Where an arm's link turns on its 50 mm pin, the pin's inner end needs a solid seat in a 25 mm steel plate. The plate has a 68.4 mm hole for this seat. The link's bronze bush has a 65 mm flange whose face stands 36 mm from the plate, and the link must keep about 0.5 mm of end play there.

The link pulls or pushes with up to 90 kN, and an outer seat beyond the link takes half. The pin doesn't turn in its seat. It is pushed in from outside on site, and both seats must line up after the frame has been welded. Six are used in each machine, 240 a year. Expect mud and water.

Six per machine, all round, point to a turned part. I make it from S355 bar, because it is welded into an S355 plate.

A 68 mm spigot, 25 mm long, fills the plate's hole and locates the boss while it is tacked. The collar is 100 mm across, which gives a long ring weld well away from the bore. It stands 35.5 mm proud, so 0.5 mm stays free to the bush's flange, and its face is wider than the 65 mm flange it meets.

The bore runs through both, 60.5 mm in all. Half of 90 kN on 50 × 60.5 mm is 15 MPa, low enough for plain steel on a pin that stands still. It is finished in line with the outer seat after welding, since the heat pulls both out of true. A boss turned to the final 50 mm would have no metal left for that, so I have its bore turned to 46 mm, which leaves 2 mm a side to bore out after welding. The outer seat needs the same, and I ask its designer to leave that bore at 46 mm too. A 1 mm lead-in at each end, cut after the boring, helps the pin in.

The model, in CadQuery:

```python
"""Inner boss."""

import cadquery as cq

PLATE = 25
PIN = 50
BORE_LEFT = 2  # a side, bored out in line with the outer seat after welding; the 1 mm lead-ins are cut then
BUSH_LIP = 2.5
BOSS_D = 100
BOSS_SPIGOT = 68
COLUMN = 300
STRIP_T = 6
PAD_PLAY = 0.5
SIDE_PAD_T = 40
SIDE_Y = COLUMN / 2 + STRIP_T + PAD_PLAY + SIDE_PAD_T - PLATE
SIDE_OUT = SIDE_Y + PLATE
LINK_T = 100
LINK_Y = 285
CHEEK_IN = LINK_Y - LINK_T / 2 - BUSH_LIP - 0.5

collar = CHEEK_IN - SIDE_OUT

r, spigot = PIN / 2 - BORE_LEFT, BOSS_SPIGOT / 2
boss = (
    cq.Workplane("XZ")
    .polyline([
        (r, -PLATE), (spigot - 1, -PLATE), (spigot, 1 - PLATE), (spigot, 0), (BOSS_D / 2, 0),
        (BOSS_D / 2, collar - 1.5), (BOSS_D / 2 - 1.5, collar), (r, collar),
    ])
    .close()
    .revolve(360, (0, 0), (0, 1))
)

result = boss
```
